A plastic radio case hangs under a drone on four rubber buffers, and its thin roof must not carry their studs directly. This part spreads the load. It lies on a flat 100 x 76 mm pad on the case, whose M4 threads are at (±41, ±29) mm from the centre. The buffers stand on top of it at (±24, ±24); they are 15 mm across, and their M4 studs reach 10 mm down. Two M5 safety screws enter from above at (±33, 0), with 6 mm shoulders that stop on the top face and ends 9.5 mm below it. Together the fixings hold 100 N, under steady vibration and in the open air. Nothing may stand above the top face outside the buffers and safety screws. The drone is built 50 times a year.

The studs settle the thickness. They reach 10 mm down, so a 12 mm plate takes their full thread and keeps their ends off the plastic. The M5 screws, at 9.5 mm, fit as well.

I mill it from 6061-T6, working from two sides. The outline is 100 x 76 mm with 8 mm corners, the same as the pad, so the plate rests on it out to the edge; the clamping force itself stays near the four case screws. The case screws sit in 8 mm recesses, 6 mm deep, which puts their heads 2 mm below the top face and leaves 6 mm of metal under them. Vibration can work plain threads loose, so the buffers' studs and the safety screws, which sit in aluminium, are set with medium threadlocker. That can attack plastic, so the case screws get a grade made for plastics.

At 25 N a buffer, strength is no issue and weight is. A 34 x 64 mm window through the middle takes out about 70 g. It leaves 5 mm of metal beside the buffers' threads, and more beside the safety screws.

The plate is anodised red for outdoor use.

CAD program (CadQuery, mm):

```python
"""Mounting plate."""

import cadquery as cq

CLEAR = {4: 4.5}  # clearance holes
BUFFER_AT = 24
SAFETY_X = 33
MOUNT, MOUNT_CORNER, MOUNT_POCKET, MOUNT_SCREWS, MOUNT_RECESS = (100, 76, 12), 8, (34, 64), (41, 29), (8, 6)


def corners(x, y):
    return [(x, y), (-x, y), (-x, -y), (x, -y)]


def rounded_block(size, corner):
    return cq.Workplane("XY").rect(size[0], size[1]).extrude(size[2]).edges("|Z").fillet(corner)


BUFFER_HOLES = corners(BUFFER_AT, BUFFER_AT)
SAFETY_HOLES = [(SAFETY_X, 0), (-SAFETY_X, 0)]

plate = (
    rounded_block(MOUNT, MOUNT_CORNER)
    .cut(rounded_block((*MOUNT_POCKET, MOUNT[2]), 6))
    .faces(">Z")
    .workplane(origin=(0, 0, MOUNT[2]))
    .pushPoints(corners(*MOUNT_SCREWS))
    .cboreHole(CLEAR[4], *MOUNT_RECESS)
    .pushPoints(BUFFER_HOLES)
    .hole(4)
    .pushPoints(SAFETY_HOLES)
    .hole(5)
)

result = plate
```
